On each side of a prosthetic knee's painted frame, the raw end of a pressed-in steel bush shows round a pivot screw. It needs a neat surround that catches no trouser cloth.

- Datum: a flat round seat in the frame, past which the frame's surface slopes. The seat lies 0.6 mm deep at its middle and about 1.1 mm at its upper edge, in a recess 18.4 mm in diameter; at its lower edge it stands about 0.7 mm proud, as a pad 18 mm in diameter.
- The bush is 14 mm outside and ends 2.2 mm above the seat.
- The screw inside it ends 2.6 mm above the seat and turns a little in use, so it must not be touched.
- No load except rubbing and knocks; rain and sweat.
- Two per leg, 3,000 a year.

Nothing loads this ring, so it only has to fit the seat, cover the bush's side and feel smooth; the bush's end, 1 mm wide, stays in sight. It is 18 mm outside, which leaves 0.2 mm to the recess's wall and matches the pad below, and its hole of 14.2 mm leaves 0.1 mm all round the bush. So the bush centres the ring. The two may touch, which does no harm: the bush stands still, and its wall keeps the ring off the screw. A height of 2.2 mm brings it level with the bush's end, so the bush's raw edge does not stand out. The outer upper edge is rounded by 0.8 mm for the cloth.

I mould it in PC-ABS and bond it to the seat. Outside and hole each taper by 0.05 mm over the height, both so that the ring leaves a simple two-plate mould parted at the seat face.

The model, in FreeCAD:

```python
"""Trim ring."""

import FreeCAD as App
import Part
from FreeCAD import Vector

TRIM_D = 18
TRIM_H = 2.2
PIVOT_BUSH_D = 14

r, hole = TRIM_D / 2, PIVOT_BUSH_D / 2 + 0.1

ring = Part.makeCone(r, r - 0.05, TRIM_H)
top_edge = [e for e in ring.Edges if abs(e.CenterOfMass.z - TRIM_H) < 0.001]
ring = ring.makeFillet(0.8, top_edge)
ring = ring.cut(Part.makeCone(hole + 0.05, hole, TRIM_H))

result = ring
Part.show(result)
```
